The stator of a 42 mm inner-rotor motor is a 28 mm stack: 55 of these sheets and one end sheet. That makes 2,750,000 a year, so nobody should have to handle loose sheets.

- Outside: the stack is bonded into a can of 39.6 mm bore.
- Inside: a four-pole magnet of 18 mm diameter turns in it at up to 5,000 rpm, with about 0.48 T in the gap. A gap of 0.5 mm is wanted.
- Winding: six coils, one to a tooth, each of 48 turns of 0.475 mm wire, laid by a needle that needs a 1.6 mm lane. Moulded liners about 1 mm thick line the slots.
- The winding machine must be able to grip the stack from outside.
- Iron should stay near 1.5 T or below.

Flux sets the tooth. A tooth gathers it over a sixth of the bore, 9.95 mm, so at 0.48 T a 3.2 mm tooth carries 0.48 × 9.95 / 3.2 = 1.5 T. What is left between the teeth goes to copper and liners.

The sheet is 0.5 mm M400-50A, stamped, with a 19 mm bore for the gap. The outside is 39.54 mm, which leaves 0.06 mm for the adhesive. Slot mouths of 2.4 mm let the needle through, and the slots' corners are R0.6.

To avoid loose sheets, six pegs of 1.2 mm are half-sheared 0.3 mm out of each sheet, and the die presses them into the sheet before. They sit at radius 17.4, behind the teeth, where there is most iron.

Six small notches in the outer edge, also behind the teeth, give the winder its grip and hold spare adhesive.

The model, in CadQuery:

```python
"""Stator lamination."""

import cadquery as cq

BODY_D = 42
PRESS = 0.01  # interference of a small press fit
SHEET = 1.2
CAN_BORE = BODY_D - 2 * SHEET
TEETH = 6
LAMINATION_T = 0.5
LOCK_R, LOCK_D, LOCK_H = 17.4, 1.2, 0.3  # half-sheared pegs, by which the die presses each sheet into the one before
BOND = 0.06  # play of a bonded seat
STATOR_BORE, SHOE_R, YOKE_R, TOOTH_W, MOUTH_W, SLOT_CORNER, BACK_NOTCH_D = 19, 10.5, 17.8, 3.2, 2.4, 0.6, 1.6  # 1.5 T in a tooth, 1.4 T in the yoke


def slots():
    """The six winding slots without their mouths. A tooth lies on +x."""
    teeth = (
        cq.Workplane("XY")
        .polarArray(YOKE_R, 0, 360, TEETH)
        .rect(YOKE_R, TOOTH_W)
        .extrude(LAMINATION_T)
    )
    return (
        cq.Workplane("XY")
        .circle(YOKE_R)
        .circle(SHOE_R)
        .extrude(LAMINATION_T)
        .cut(teeth)
        .edges("|Z")
        .fillet(SLOT_CORNER)
    )


def mouths():
    return (
        cq.Workplane("XY")
        .polarArray(SHOE_R, 180 / TEETH, 360, TEETH)
        .rect(2 * MOUTH_W, MOUTH_W)
        .extrude(LAMINATION_T)
    )


def plain_lamination():
    # the winder's grip, and room for the adhesive
    back_notches = (
        cq.Workplane("XY")
        .polarArray(CAN_BORE / 2, 0, 360, TEETH)
        .circle(BACK_NOTCH_D / 2)
        .extrude(LAMINATION_T)
    )
    return (
        cq.Workplane("XY")
        .circle((CAN_BORE - BOND) / 2)
        .circle(STATOR_BORE / 2)
        .extrude(LAMINATION_T)
        .cut(slots())
        .cut(mouths())
        .cut(back_notches)
    )


lock_holes = (
    cq.Workplane("XY")
    .polarArray(LOCK_R, 0, 360, TEETH)
    .circle(LOCK_D / 2)
    .extrude(LOCK_H)
)
lock_pegs = (
    cq.Workplane("XY")
    .workplane(offset=LOCK_H)
    .polarArray(LOCK_R, 0, 360, TEETH)
    .circle((LOCK_D + PRESS) / 2)
    .extrude(LAMINATION_T)
)

result = plain_lamination().cut(lock_holes).union(lock_pegs)
```
